- Turns a hand knob's rotation into spring load in a gas regulator, 1 mm per turn. It works outside the gas, at -20 to 65 °C.
- Heights are from the lower face of a fixed brass bush, with the spring just touched.
- Bush: M10 × 1 female thread, from 0 to 11. The screw goes in from below, where the room is 24 mm across.
- Spring button below: top face at -6, with a 7 mm recess that is straight for 2 mm and then a 118° cone.
- Knob above: a 6 mm thick insert from 22.8 to 28.8, with a 10.2 × 8.1 mm slot, between two M10 × 1 nuts 5 mm high. The lower nut may be set a little lower on each unit. A cap closes the space at 40.
- Travel: 6.8 down, where the lower nut meets the bush, and 3 up, where the screw itself must stop.
- Loads: 830 N of thrust; 2 N m by hand, 5 N m against either stop.
- 4,000 a year.

Thrust, torque and a captive upper end shape this screw. It is turned from 303, which cuts freely, resists rust after passivation and runs well in a brass bush. No gas touches it, so 316L is not needed.

The tip is a 118° cone that matches the button's recess and centres it. At 6 mm across, it keeps the friction radius small. With friction at 0.15, 830 N needs about 0.8 N m in the thread and 0.3 at the tip, or 1.1 N m.

Above the 4 mm tip, a 13.5 mm collar meets the bush after 3 mm of backing off, so the knob cannot wind the screw out. A 2 mm thread relief, 8.5 mm across, lets the collar land flat.

The knob drives the screw by two flats, 8 mm apart. They run 15 mm down from the end, which is 1.8 mm past the insert, so the lower nut can be set lower. At 5 N m an 8 mm round section would see about 50 MPa in shear.

CAD program (FreeCAD, mm):

```python
"""Adjusting screw, upright, with z = 0 at its tip: 9.5 mm below the bush's lower face when the spring is just touched."""

import FreeCAD as App
import Part
from FreeCAD import Vector
from math import radians, tan

BREAK = 0.2
LEAD = 0.7
RELIEF_L = 2
DIMPLE_ANGLE = 118
SCREW_M, SCREW_AF, SCREW_L, SCREW_FLAT_L, SCREW_RELIEF_D = 10, 8, 45.5, 15, 8.5
TIP_FLAT_D, TIP_D, TIP_L, STOP_D, STOP_L = 2, 6, 4, 13.5, 2.5


def turn(*outline):
    """Revolves an outline of (diameter, z) about Z."""
    points = [Vector(0, d / 2, z) for d, z in outline]
    section = Part.Face(Part.makePolygon(points + points[:1]))
    return section.revolve(Vector(0, 0, 0), Vector(0, 0, 1), 360)


def point(d, angle):
    """Length of a drill's point."""
    return d / 2 / tan(radians(angle / 2))


collar_top = TIP_L + STOP_L
screw = turn(
    (0, 0),
    (TIP_FLAT_D, 0),
    (TIP_D, point(TIP_D - TIP_FLAT_D, DIMPLE_ANGLE)),
    (TIP_D, TIP_L),
    (STOP_D - 2 * BREAK, TIP_L),
    (STOP_D, TIP_L + BREAK),
    (STOP_D, collar_top - BREAK),
    (STOP_D - 2 * BREAK, collar_top),
    (SCREW_RELIEF_D, collar_top),
    (SCREW_RELIEF_D, collar_top + RELIEF_L),
    (SCREW_M, collar_top + RELIEF_L),
    (SCREW_M, SCREW_L - LEAD),
    (SCREW_M - 2 * LEAD, SCREW_L),
    (0, SCREW_L),
)
for side in (1, -1):  # flats that the knob drives
    y = side * (SCREW_AF + SCREW_M) / 2
    corner = Vector(-SCREW_M / 2, y - SCREW_M / 2, SCREW_L - SCREW_FLAT_L)
    screw = screw.cut(Part.makeBox(SCREW_M, SCREW_M, SCREW_FLAT_L, corner))

result = screw
Part.show(result)
```
